- One of two facing bevel gears in a robot's hip; together they lift the thigh and bend the knee.
- Datum: where the hip axis meets the pinion's axis, at 90°.
- Pinion: 11 teeth, module 2.5, 25° pressure angle, shifted +0.3, 12 mm face; ratio 2:1.
- Inside: a fixed 12 mm axle with two needle bearings, 18 mm outside and 12 long. A thrust collar meets the gear's front at 11 mm.
- Behind: a bought face gear, 29 mm bore, its back at 20 mm, with four M3 holes and two 4 mm pin holes on a 35.6 mm circle. The pin holes scatter from one gear to the next.
- Outside: the thigh's bush, about 22 mm bore, from 38.5 to 46.5 mm.
- Torque: 71 N m, 99.5 at the motor's limit.
- Twelve a year, greased, open to dust.

This gear is also a bearing housing and a journal, so everything is cut on one blank: 22 teeth in front, a seat for the face gear behind them, then a long hub.

Teeth and journal both want a hard surface over a tough core, so the steel is 16MnCr5. The blank is turned, the teeth are milled, and after case-hardening the bore, seat and journal are ground. At twelve a year, milling the teeth needs no special cutter set.

The 17.98 mm bore runs right through, with a needle bearing pressed in near each end to hold the gear against tilting. The journal is 21.96 mm across, leaving a 2 mm wall.

A 28.98 mm step centres the face gear. Torque crosses by two spring pins, 99.5 / (2 x 0.0178) = 2.8 kN each without the screws' grip. Spring pins give a little, so any face gear fits without play.

The part in CadQuery (millimetres):

```python
"""Side gear."""

import cadquery as cq
from math import acos, asin, atan, cos, hypot, pi, radians, sin, tan

LEAD_IN, SLIP, TIGHT = 0.5, 0.02, 0.02  # chamfer of bores and shaft ends; play and interference on the diameter
BEARINGS = {"HK1212": (12, 18, 12)}  # bore, outside, width
PITCH = {3: 0.5}
YOKE_W = 110
CHEEK_T = 8
BEVEL_M, PINION_TEETH, WHEEL_TEETH, PRESSURE = 2.5, 11, 22, 25
BEVEL_FACE, BEVEL_BACKLASH = 12, 0.2
SHIFT = -0.3  # in modules, as the next three
ADDENDUM = 0.9 + SHIFT
FLANK_DEPTH = 1.05  # a full round root lies below
HEEL_DEPTH = 1.6
CONE = BEVEL_M * hypot(PINION_TEETH, WHEEL_TEETH) / 2
WHEEL_FRONT = 11
SIDE_BACK, SIDE_STEP, SIDE_HUB, SIDE_NECK, SIDE_JOURNAL = 20, 25, 29, 25, 22
WASHER_T = 2
END_FLOAT = 0.2
RING_PCD = 35.6
RING_PIN_D = 4
RING_PIN_IN = 5
ARM_T = 6
SIDE_PLAY = 0.5
ARM_X = YOKE_W / 2 - CHEEK_T - SIDE_PLAY
POINT = tan(radians(20)) / 2  # height of a 140 degree drill point over its diameter

SEAT_R = (BEARINGS["HK1212"][1] - TIGHT) / 2  # a side gear's bore, ground to N6
ARM_IN = ARM_X - ARM_T
WASHER_X = ARM_IN - WASHER_T  # it is the flange of a bush, which is pressed into the thigh's arm
PITCH_ANGLE = asin(BEVEL_M * WHEEL_TEETH / 2 / CONE)


def on_cone(along, height):
    """(r, z) at a distance along the pitch cone, and a height over it in modules."""
    rise = height * BEVEL_M * along / CONE
    return along * sin(PITCH_ANGLE) + rise * cos(PITCH_ANGLE), along * cos(PITCH_ANGLE) - rise * sin(PITCH_ANGLE)


def turned(points):
    """A solid of revolution about z from its half section (r, z)."""
    return cq.Workplane("XZ").polyline(points).close().revolve(360, (0, 0, 0), (0, 1, 0))


def bevel_gap(z):
    """A tooth gap's section at height z, centred on x: flank, root and flank. The flanks are spherical involutes."""
    base = asin(sin(PITCH_ANGLE) * cos(radians(PRESSURE)))

    def involute(a):
        return acos(cos(a) / cos(base)) / sin(base) - acos(tan(base) / tan(a)) if a > base else 0

    width = BEVEL_M * (pi / 2 - 2 * SHIFT * tan(radians(PRESSURE))) + BEVEL_BACKLASH / 2

    def half(a):
        return width / (BEVEL_M * WHEEL_TEETH) + involute(a) - involute(PITCH_ANGLE)

    low, high = (PITCH_ANGLE + atan(h * BEVEL_M / CONE) for h in (-FLANK_DEPTH, ADDENDUM + 0.05))
    angles = [low + (high - low) * i / 5 for i in range(6)]
    flank = [(z * tan(a) * cos(half(a)), z * tan(a) * sin(half(a))) for a in angles]
    other = [(x, -y) for x, y in flank]
    return (
        cq.Workplane("XY", origin=(0, 0, z))
        .spline(flank[::-1])
        .tangentArcPoint(other[0], relative=False)
        .spline(other[1:], includeCurrent=True)
        .lineTo(flank[-1][0] * 1.05, 0)
        .close()
        .val()
    )


# the blank, from its front face over the teeth to its back and the journal
toe, tip = (on_cone(along, ADDENDUM) for along in (CONE - BEVEL_FACE, CONE))
heel = on_cone(CONE, -HEEL_DEPTH)
SIDE_END, SIDE_TIP, SIDE_R = WASHER_X - END_FLOAT, ARM_X - END_FLOAT, SIDE_JOURNAL / 2 - SLIP
HUB_R = (SIDE_HUB - SLIP) / 2
gear = turned([
    (SEAT_R, WHEEL_FRONT + LEAD_IN),
    (SEAT_R + LEAD_IN, WHEEL_FRONT),
    (toe[0] - (WHEEL_FRONT - toe[1]) / tan(PITCH_ANGLE), WHEEL_FRONT),
    toe,
    tip,
    heel,
    (heel[0], SIDE_BACK),
    (HUB_R, SIDE_BACK),
    (HUB_R, SIDE_STEP - LEAD_IN),
    (HUB_R - LEAD_IN, SIDE_STEP),
    (SIDE_NECK / 2, SIDE_STEP),
    (SIDE_NECK / 2, SIDE_END),
    (SIDE_R, SIDE_END),
    (SIDE_R, SIDE_TIP - LEAD_IN),
    (SIDE_R - LEAD_IN, SIDE_TIP),
    (SEAT_R + LEAD_IN, SIDE_TIP),
    (SEAT_R, SIDE_TIP - LEAD_IN),
])

# four M3 threads and two pin holes in the back
thread_d, thread_depth = 3, 4.8
pilot, deep = thread_d - PITCH[thread_d], thread_depth + 2 * PITCH[thread_d]
tapped = turned([
    (0, 0),
    (thread_d / 2, 0),
    (thread_d / 2, -thread_depth),
    (pilot / 2, -thread_depth),
    (pilot / 2, -deep),
    (0, -deep - POINT * pilot),
]).val()
pin_depth = RING_PIN_IN + 0.3
drilled = turned([
    (0, 0),
    (RING_PIN_D / 2, 0),
    (RING_PIN_D / 2, -pin_depth),
    (0, -pin_depth - POINT * RING_PIN_D),
]).val()
back = cq.Workplane("XY", origin=(0, 0, SIDE_BACK))
gear = gear.cut(back.polarArray(RING_PCD / 2, 45, 360, 4).eachpoint(lambda loc: tapped.moved(loc), True))
gear = gear.cut(back.polarArray(RING_PCD / 2, 0, 360, 2).eachpoint(lambda loc: drilled.moved(loc), True))

# the tooth gaps, whose flanks all run toward the apex
gap = cq.Solid.makeLoft(
    [bevel_gap(on_cone(CONE - BEVEL_FACE, ADDENDUM)[1] - 0.5), bevel_gap(heel[1] + 0.5)],
    True,
)
gaps = [gap.rotate(cq.Vector(0, 0, 0), cq.Vector(0, 0, 1), 360 * i / WHEEL_TEETH) for i in range(WHEEL_TEETH)]
gear = gear.cut(cq.Workplane("XY").newObject(gaps))

result = gear
```
